Needed: a housing for the two bearings of an overhung belt shaft in a robot's forearm, 1,000 a year. Heights are from the top face of the plate it stands on.

- The plate is 4.76 mm thick, with a 36.2 mm hole and four M4 threads at 45° on a 45 mm circle.
- Two 6001 bearings, 12 x 28 x 8 mm. The lower one lies from -1.56 to 6.44, the upper from 18.44 to 26.44. The shaft, with a spacer below and a circlip above, holds their inner rings; the housing must keep the outer rings apart.
- The shaft hangs below: one belt pulls 394 N at height -14.8, another 86 N the opposite way at -29.3. The first is tensioned before the second.
- Speed 1,150 rpm, indoors, with no service planned for the bearings.

With only the first belt tight, the lower bearing carries 394 × 37.2 / 20 = 733 N, since the load hangs 17.2 mm below it and the bearings' middles are 20 mm apart. That falls to about 510 N with both belts on. Both are light for a 6001, so 20 mm of spacing is enough.

The housing is turned from 6061-T6. A seat is bored from each end, 27.994 mm as drawn for a light fit. Between the seats a 24 mm bore leaves two shoulders, 12 mm apart, that hold the outer rings. The body is 35.94 mm outside, which gives nearly 4 mm of wall round each bearing. It runs on 2 mm below the flange as a pilot in the plate's hole.

The flange is 54 mm across and 5.5 thick. On the 45 mm circle the M4 heads clear the body by 1 mm, so the screws go in straight from above.

CAD program (FreeCAD, mm):

```python
"""Bearing housing."""

import math
import FreeCAD as App
import Part
from FreeCAD import Vector

PLATE = 4.76  # 3/16 inch
LEAD_IN = 0.5
CLEARANCE = {3: 3.4, 4: 4.5, 5: 5.5, 6: 6.6, 8: 9}  # ISO 273
NOSE_SEAT_Z = 9
BEARING_PRESS = 0.006
HOUSING_PLAY = 0.06
NUT_FLANGE_T = 6
SPLINE_NUT = dict(length=59, head=6, pcd=30)  # head: how far the turning part stands over the flange
BELT_SEAT = 1.2
PINION_L = 16
GUIDE_L = 5
BEARING_D, BEARING_W, BEARING_GAP = 28, 8, 12  # 6001
HOUSING_D, HOUSING_FLANGE_D, HOUSING_FLANGE_T, HOUSING_PCD, HOUSING_PILOT = 36, 54, 5.5, 45, 2
REDUCTION_Z = 40


def polar(r, degrees, x=0):
    return x + r * math.cos(math.radians(degrees)), r * math.sin(math.radians(degrees))


def bolt_circle(pcd, count, start=0, x=0):
    return [polar(pcd / 2, start + k * 360 / count, x) for k in range(count)]


def turned(*profile):
    """A solid about z from corners (r, z)."""
    points = [Vector(r, 0, z) for r, z in profile]
    face = Part.Face(Part.makePolygon(points + points[:1]))
    return face.revolve(Vector(0, 0, 0), Vector(0, 0, 1), 360)


SPLINE_NUT_TOP = NOSE_SEAT_Z + NUT_FLANGE_T + SPLINE_NUT["head"]
PINION_Z = SPLINE_NUT_TOP + BELT_SEAT
BEARING_Z = PINION_L + GUIDE_L  # above the pinion's lower face


def housing_levels():
    """Lower and upper bearing seat and top of the housing, above the face that it stands on."""
    low = PINION_Z + BEARING_Z + BEARING_W - REDUCTION_Z - PLATE
    return low, low + BEARING_GAP, low + BEARING_GAP + BEARING_W


r, flange, seat, (low, high, top) = (HOUSING_D - HOUSING_PLAY) / 2, HOUSING_FLANGE_D / 2, (BEARING_D - BEARING_PRESS) / 2, housing_levels()
housing = turned((seat + LEAD_IN, -HOUSING_PILOT), (r - LEAD_IN, -HOUSING_PILOT), (r, LEAD_IN - HOUSING_PILOT), (r, 0), (flange, 0), (flange, HOUSING_FLANGE_T), (r, HOUSING_FLANGE_T),
                 (r, top - LEAD_IN), (r - LEAD_IN, top), (seat + LEAD_IN, top), (seat, top - LEAD_IN), (seat, high), (seat - 2, high), (seat - 2, low), (seat, low), (seat, LEAD_IN - HOUSING_PILOT))
holes = [Part.makeCylinder(CLEARANCE[4] / 2, HOUSING_FLANGE_T + 2, Vector(x, y, -1))
         for x, y in bolt_circle(HOUSING_PCD, 4, 45)]
housing = housing.cut(holes)

result = housing
Part.show(result)
```
